A knee's angle sensor reads a disc magnet, 6 x 1.5 mm and magnetised across its diameter. This part carries the magnet on the knee axis and turns with the drum through 120°. Datum is the drum's end face, on the axis. The drum offers two M2 threads at 31.6 mm radius, 5 mm apart. Between drum and magnet stands a fixed fork of 26.5 mm radius, topped by a lid whose face is 4.2 mm above the datum; the arm must reach round its rim without touching. The magnet's near face belongs 4.6 mm above the datum, and the field toward the sensor must not be weakened. There is no load but the arm's own swing. 3,000 a year are needed, for use in a damp cover.

Steel would lead the magnet's field sideways, so the arm is aluminium, 7075, milled from the solid and anodised. It is a crank in three steps. A foot 2 mm thick lies on the drum, with two countersunk holes for M2 screws. A post from 27 to 29 mm radius rises past the fork's rim with 0.5 mm of gap. A plate 1.8 mm thick then runs to the axis, its underside 4.6 mm above the drum, so it passes over the lid with 0.4 mm to spare. The whole arm is 10.4 mm wide, which leaves about 2 mm of metal round the magnet's 6.1 mm hole. That hole goes right through: the magnet is bonded in flush with the underside, and nothing lies between it and the lid. Apart from the countersinks, all faces are square to the axis or along it.

The part in OpenSCAD (millimetres):

```openscad
// Sensor arm. z = 0 is the middle of the drum; the brief's datum, the drum's end face, lies at z = 22.5.

$fn = 96;

DRUM_W = 45;
ARM_R = 31.6;
ARM_PITCH = 5;
ARM_W = 10.4;
ARM_X = 27.1;
ARM_T = 1.8;
ARM_POST = [27, 29];
ARM_FOOT = 2;
FOOT_R = 2.5;
SCREW_R = 1.1;
SINK_R = 2.25;
MAGNET_D = 6;
eps = 0.01;

// A through hole in the foot with a 90 degree countersink; z = 0 is the foot's upper face.
module screw_hole() {
    sink = SINK_R - SCREW_R;
    translate([0, 0, -ARM_FOOT - eps])
        cylinder(r = SCREW_R, h = ARM_FOOT + eps);
    translate([0, 0, -sink])
        cylinder(r1 = SCREW_R, r2 = SINK_R + eps, h = sink + eps);
}

module foot_outline() {
    hull() {
        translate([ARM_POST[0], -ARM_W / 2])
            square([ARM_POST[1] - ARM_POST[0], ARM_W]);
        for (side = [-1, 1])
            translate([ARM_R, side * (ARM_W / 2 - FOOT_R)])
                circle(FOOT_R);
    }
}

// An arm from the drum's end round the fork's rim to the axis; z runs along the knee axis.
module drum_arm() {
    difference() {
        union() {
            translate([0, 0, ARM_X])
                linear_extrude(ARM_T) {
                    circle(ARM_W / 2);
                    translate([0, -ARM_W / 2])
                        square([ARM_POST[1], ARM_W]);
                }
            translate([ARM_POST[0], -ARM_W / 2, DRUM_W / 2])
                cube([ARM_POST[1] - ARM_POST[0], ARM_W, ARM_X + ARM_T - DRUM_W / 2]);
            translate([0, 0, DRUM_W / 2])
                linear_extrude(ARM_FOOT)
                    foot_outline();
        }
        for (side = [-1, 1])
            translate([ARM_R, side * ARM_PITCH / 2, DRUM_W / 2 + ARM_FOOT])
                screw_hole();
    }
}

difference() {
    drum_arm();
    translate([0, 0, ARM_X - eps])
        cylinder(d = MAGNET_D + 0.1, h = ARM_T + 2 * eps);
}
```
